Warm air in a plastic duct must pass through a cooling coil, driven by two fans. This part blocks the rest of the duct and holds coil and fans. Datum: the duct's inner floor, on its centreline, at the coil's mounting face.

- Duct inside: 286.5 mm high, 85 wide at the floor and 95 at the top, with straight sides.
- Two 80 mm fans, 25 deep, stand on one side, centred 57.5 and 147.5 up. M4 screws on 71.5 mm squares pass through each into the coil on the other side.
- Coil and fans weigh 1 kg together.
- Two floor screws, ST4.2, on the fans' side, 37 mm from the datum and 22 to either side, driven from above.
- Condensate and some rain run along the floor and must get past to a drain on the coil's side.
- 4,000 a year.

The part is a plate with a foot, so one bend makes it. I use 2 mm aluminium 5052, which stands the wet air without a coating.

The plate tapers with the duct and leaves 0.3 to 0.5 mm at each side. That loses little air and slips in from above without forcing. The gap alone wouldn't drain reliably, though: surface tension can hold back up to 2 × 0.072 N/m / 0.5 mm = 290 Pa even where the gap is widest, or 29 mm of water, while the lower fan's frame begins 17.5 mm up; dirt clogs the gap too. So both lower corners are cut away, 6 mm in from each side, along the whole foot and 10 mm up the plate. Across 6 mm, surface tension holds back 24 Pa at most, or 2.4 mm of water. The two notches open about 130 mm², 1.5% of the fans' openings, so little air gets back through them.

Each fan gets a 74 mm opening, a little smaller than its frame, so the frame's edge closes against the plate. Eight 4.5 mm holes pass the long screws, which clamp fan, plate and coil together; the plate needs no threads.

The foot reaches 46 mm out on the fans' side. The fans end 27 mm from the datum, so the floor screws at 37 mm stand clear in front of them and a driver reaches them from above.

The part in FreeCAD (millimetres):

```python
"""Baffle. Shuts the duct but for the two fans, which draw through the evaporator, the cooling coil; rain has to pass its foot to the drain.
The brief's datum lies at (-50, 0, 62.5) here; z is up, and the fans stand toward +x."""

import math
import FreeCAD as App
import Part
from FreeCAD import Vector


def four(a, b, about=(0, 0)):
    """The corners of a rectangle, a and b to each side of its middle."""
    return [(about[0] + i * a, about[1] + j * b) for j in (-1, 1) for i in (-1, 1)]


def tan(degrees):
    return math.tan(math.radians(degrees))


CLEAR = {1.6: 1.8, 2: 2.2, 2.2: 2.5, 2.9: 3.2, 3: 3.4, 4: 4.5, 4.2: 4.6, 5: 5.5, 6: 6.6}
SHEET = 2
FOOT_HIGH = 58
FLOOR_Z = FOOT_HIGH + SHEET
SMALL_FAN = (80, 25, 71.5)
DUCT_HALF = 50
DUCT_TOP = 349
DUCT_WALL = 2.5
BAFFLE_X = -50
BAFFLE_SCREWS = [(-13, -22), (-13, 22)]
EVAPORATOR_FANS = (120, 210)
DRAIN_NOTCH = 6  # the foot and its bend are this much narrower at each side, so that water runs past


def angle_section(x, y, z, long, high, t):
    """Section of a sheet of thickness t, bent to an inside radius of t, with its outer corner at x, z."""
    r = 2 * t
    cx, cz = x + r, z + r
    c = math.sqrt(0.5)

    def at(px, pz):
        return Vector(px, y, pz)

    return Part.Face(Part.Wire([
        Part.LineSegment(at(x, z + high), at(x, cz)).toShape(),
        Part.Arc(at(x, cz), at(cx - r * c, cz - r * c), at(cx, z)).toShape(),
        Part.LineSegment(at(cx, z), at(x + long, z)).toShape(),
        Part.LineSegment(at(x + long, z), at(x + long, z + t)).toShape(),
        Part.LineSegment(at(x + long, z + t), at(cx, z + t)).toShape(),
        Part.Arc(at(cx, z + t), at(cx - t * c, cz - t * c), at(x + t, cz)).toShape(),
        Part.LineSegment(at(x + t, cz), at(x + t, z + high)).toShape(),
        Part.LineSegment(at(x + t, z + high), at(x, z + high)).toShape(),
    ]))


def holes(d, at, axis, depth):
    return [Part.makeCylinder(d / 2, depth, p, axis) for p in at]


def fan_holes(fan, about=(0, 0)):
    return four(fan[2] / 2, fan[2] / 2, about)


low, top, head = FLOOR_Z + DUCT_WALL, DUCT_TOP, DUCT_HALF - DUCT_WALL - 0.3
half = head - (top - low) * tan(1)

foot = angle_section(BAFFLE_X, -(half - DRAIN_NOTCH), low, 46, 10, SHEET).extrude(Vector(0, 2 * (half - DRAIN_NOTCH), 0))

corners = [(-half, low + 10), (half, low + 10), (head, top), (-head, top)]
points = [Vector(BAFFLE_X, y, z) for y, z in corners]
sheet = Part.Face(Part.makePolygon(points + points[:1])).extrude(Vector(SHEET, 0, 0))

baffle = sheet.fuse(foot).removeSplitter()

x_axis, z_axis = Vector(1, 0, 0), Vector(0, 0, 1)
cuts = holes(SMALL_FAN[0] - 6, [Vector(BAFFLE_X, 0, z) for z in EVAPORATOR_FANS], x_axis, SHEET)
cuts += holes(CLEAR[4], [Vector(BAFFLE_X, *p) for z in EVAPORATOR_FANS for p in fan_holes(SMALL_FAN, (0, z))], x_axis, SHEET)
cuts += holes(CLEAR[4.2], [Vector(x, y, low) for x, y in BAFFLE_SCREWS], z_axis, SHEET)

result = baffle.cut(cuts).removeSplitter()
Part.show(result)
```
